This part lines the jaw of a pipe gripper and is all that touches the pipe. Two per gripper, 2,000 a year.

Take the centre of the jaw's curved seat as datum. The seat has a radius of 33 mm, is 12 mm wide with 0.3 mm broken edges, and runs from the pad's middle 50 degrees toward the jaw's tip and 68 toward its pivot. Along its centreline is a groove 4 mm wide and 1.5 mm deep; it keeps full depth to 38.5 degrees each side, then runs out on an 8 mm radius. When gripped, a 60 mm pipe is concentric with the seat.

Each pad presses with 12 N at 6 bar and 18 N at 8 bar. Two pads must hold a 0.3 kg pipe against sliding lengthwise, with threefold reserve. Pipes are dry plastic at up to 60 °C and must not be scratched. There is oil mist about.

Threefold reserve on 2.9 N, over two pads at 12 N, needs a friction of 0.37. Rubber on dry plastic should give about 0.5, to be confirmed by test. Nitrile stands the oil mist and the heat.

The pad is compression moulded in two plates that part along its back. One plate forms the key, the other the strip and studs. The outer studs point away from the pull, but they are short enough for the rubber to strip off.

The strip is 2.3 mm thick, and 0.7 mm studs bring the face to the pipe's 30 mm radius. There are 33 x 6 studs at about 1.6 mm pitch, each with a 0.6 mm square land. At 12 N, spread evenly, they press with 12/71 = 0.17 MPa. Their flanks slope 25 degrees for release.

The pad is 11.4 mm wide, so it stays inside the seat's broken edges. The key is 0.1 mm smaller than the groove all round, which leaves room for adhesive.

The part in build123d (millimetres):

```python
"""Pad."""

import math
from build123d import *

def tan(degrees):
    return math.tan(math.radians(degrees))


EDGE = 0.3  # the seat's broken edges
WORK_D = 60  # the pipe that the pads fit
CLAW_T = 12
SEAT_R = 33
GROOVE_W, GROOVE_DEEP, GROOVE_END_R, GROOVE_INSET = 4, 1.5, 8, 11  # keys the pad; inset in degrees
PAD_W = CLAW_T - 2 * EDGE
TEETH = 33
TOOTH_ANGLE = 3
PAD_ARC = TEETH * TOOTH_ANGLE
TOOTH_ROWS, ROW_PITCH = 6, 1.6
TOOTH_H, TOOTH_LAND, TOOTH_FLANK = 0.7, 0.6, 25
GLUE_GAP = 0.1  # round the key


def polygon(*points, mode=Mode.ADD):
    return Polygon(*points, align=None, mode=mode)


def groove_outline(middle=0, play=0):
    """The groove that keys the pad, about the centre of the seat."""
    with BuildSketch() as groove:
        with BuildLine(mode=Mode.PRIVATE) as path:
            CenterArc((0, 0), SEAT_R + GROOVE_DEEP - GROOVE_END_R, middle - PAD_ARC / 2 + GROOVE_INSET, PAD_ARC - 2 * GROOVE_INSET)
        SlotArc(path.wire(), 2 * (GROOVE_END_R - play))
        Circle(SEAT_R - 0.5, mode=Mode.SUBTRACT)
    return groove.sketch


def tooth():
    """One stud: its land lies on x = 0, and its foot runs on along +X into the pad."""
    land, height = TOOTH_LAND / 2, TOOTH_H + 0.1
    foot = land + height * tan(TOOTH_FLANK)
    with BuildPart() as stud:
        for plane, mode in ((Plane.XY, Mode.ADD), (Plane.XZ, Mode.INTERSECT)):
            with BuildSketch(plane):
                polygon((0, -land), (height, -foot), (height, foot), (0, land))
            extrude(amount=2 * foot, both=True, mode=mode)
    return stud.part


with BuildPart() as pad:
    with BuildSketch(Plane.XZ):
        with BuildLine(mode=Mode.PRIVATE) as strip:
            back = CenterArc((0, 0), SEAT_R, -PAD_ARC / 2, PAD_ARC)
            face = CenterArc((0, 0), WORK_D / 2 + TOOTH_H, -PAD_ARC / 2, PAD_ARC)
            Line(back @ 0, face @ 0)
            Line(back @ 1, face @ 1)
        make_face(strip.edges())
    extrude(amount=PAD_W / 2, both=True)
    extrude(Plane.XZ * groove_outline(play=GLUE_GAP), amount=GROOVE_W / 2 - GLUE_GAP, both=True)
    with Locations(Plane.XZ), PolarLocations(WORK_D / 2, TEETH, (TOOTH_ANGLE - PAD_ARC) / 2, PAD_ARC):
        with Locations(*[(0, 0, (k - (TOOTH_ROWS - 1) / 2) * ROW_PITCH) for k in range(TOOTH_ROWS)]):
            add(tooth())

result = pad.part
```
